- Steering surface behind a fixed fin on an underwater vehicle's tail; turns 25 degrees each way.
- Datum: the stock's axis, with s along it and x forward. It starts at the hull's mid-height, 440 mm off the centre line, 2,260 mm aft of the tail's forward face, and leans out at 45 degrees.
- Stock: 44.9 mm bar ending at s = 790, with 13 mm cross-holes along x at s = 570 and 720.
- The fixed fin's rear face lies at x = 47 where s = 380, and at x = 26 where s = 1,200.
- Hull below: half beam 850 mm, corners 300 mm; deck and belly start 850 mm from the axis, run straight for 100 mm, close on a 6,000 mm radius to 20 degrees, and end 2,750 mm aft.
- Movable area at least 0.28 m².
- At 8 knots: 2.9 kN sideways and 250 N m; the drive can reach 430 N m.
- Yearly need: 12, for sea water.

The nose is round about the stock, so the gap to the fixed fin stays 3 mm as the flap turns. Behind it, straight flanks run to a 5 mm edge 390 mm aft of the axis. With the tip at s = 1,245 the area is about 0.33 m².

The root lies at s = 495 near the stock, then slopes to s = 400 at the trailing edge, following the hull as it narrows.

Solid ABS, routed on both flanks, needs no mould. Beyond the stock's end the outer 455 mm carries about 1.7 kN, or 380 N m at that section, which gives roughly 4 MPa.

The stock is glued in over 295 mm. At 430 N m the bond sees 430,000 / (22.5 x π x 45 x 295) = 0.46 MPa. Two 13 mm cross-pins back it up. The wall beside the stock is 11 mm at its thinnest.

The part in CadQuery (millimetres):

```python
"""Flap."""

from math import cos, radians, sin, tan
import cadquery as cq

FIN_ROOT = 380
FIN_TIP = 1245
FLAP_CHORD, FLAP_ROOT_T, FLAP_TIP_T, FLAP_EDGE = 390, 88, 44, 5
FLAP_HEEL = (495, 400)  # height of the flap's root at the stock and at its trailing edge
STOCK_D = 45
STOCK_TOP = 790
STOCK_PINS = (570, 720)
PIN_D = 13  # spring pins


def fin_thickness(s):
    return FLAP_ROOT_T + (FLAP_TIP_T - FLAP_ROOT_T) * (s - FIN_ROOT) / (FIN_TIP - FIN_ROOT)


def flap_section(s):
    """A round nose about the stock, and straight flanks to a blunt trailing edge."""
    r, edge = fin_thickness(s) / 2, FLAP_EDGE / 2
    lean = radians(6.1) * (r - edge) / (FLAP_ROOT_T / 2 - edge)
    x, y = -r * sin(lean), r * cos(lean)
    return (
        cq.Workplane("XY", origin=(0, 0, s))
        .moveTo(x, y)
        .threePointArc((r, 0), (x, -y))
        .lineTo(-FLAP_CHORD, -edge)
        .lineTo(-FLAP_CHORD, edge)
        .close()
        .val()
    )


def flap_body():
    return cq.Solid.makeLoft([flap_section(FIN_ROOT), flap_section(FIN_TIP)], True)


heel = (
    cq.Workplane("XZ")
    .polyline([(100, 0), (100, FLAP_HEEL[0]), (-40, FLAP_HEEL[0]), (-FLAP_CHORD, FLAP_HEEL[1]), (-FLAP_CHORD - 10, 0)])
    .close()
    .extrude(FLAP_ROOT_T, both=True)
)

stock_bore = (
    cq.Workplane("XZ")
    .polyline([
        (0, FLAP_HEEL[0]),
        (STOCK_D / 2, FLAP_HEEL[0]),
        (STOCK_D / 2, STOCK_TOP + 2),
        (0, STOCK_TOP + 2 + STOCK_D / 2 / tan(radians(59))),
    ])
    .close()
    .revolve(360, (0, 0), (0, 1))
)

pin_holes = (
    cq.Workplane("YZ", origin=(FLAP_ROOT_T / 2, 0, 0))
    .pushPoints([(0, s) for s in STOCK_PINS])
    .circle(PIN_D / 2)
    .extrude(-150)
)

result = cq.Workplane(obj=flap_body()).cut(heel).cut(stock_bore).cut(pin_holes)
```
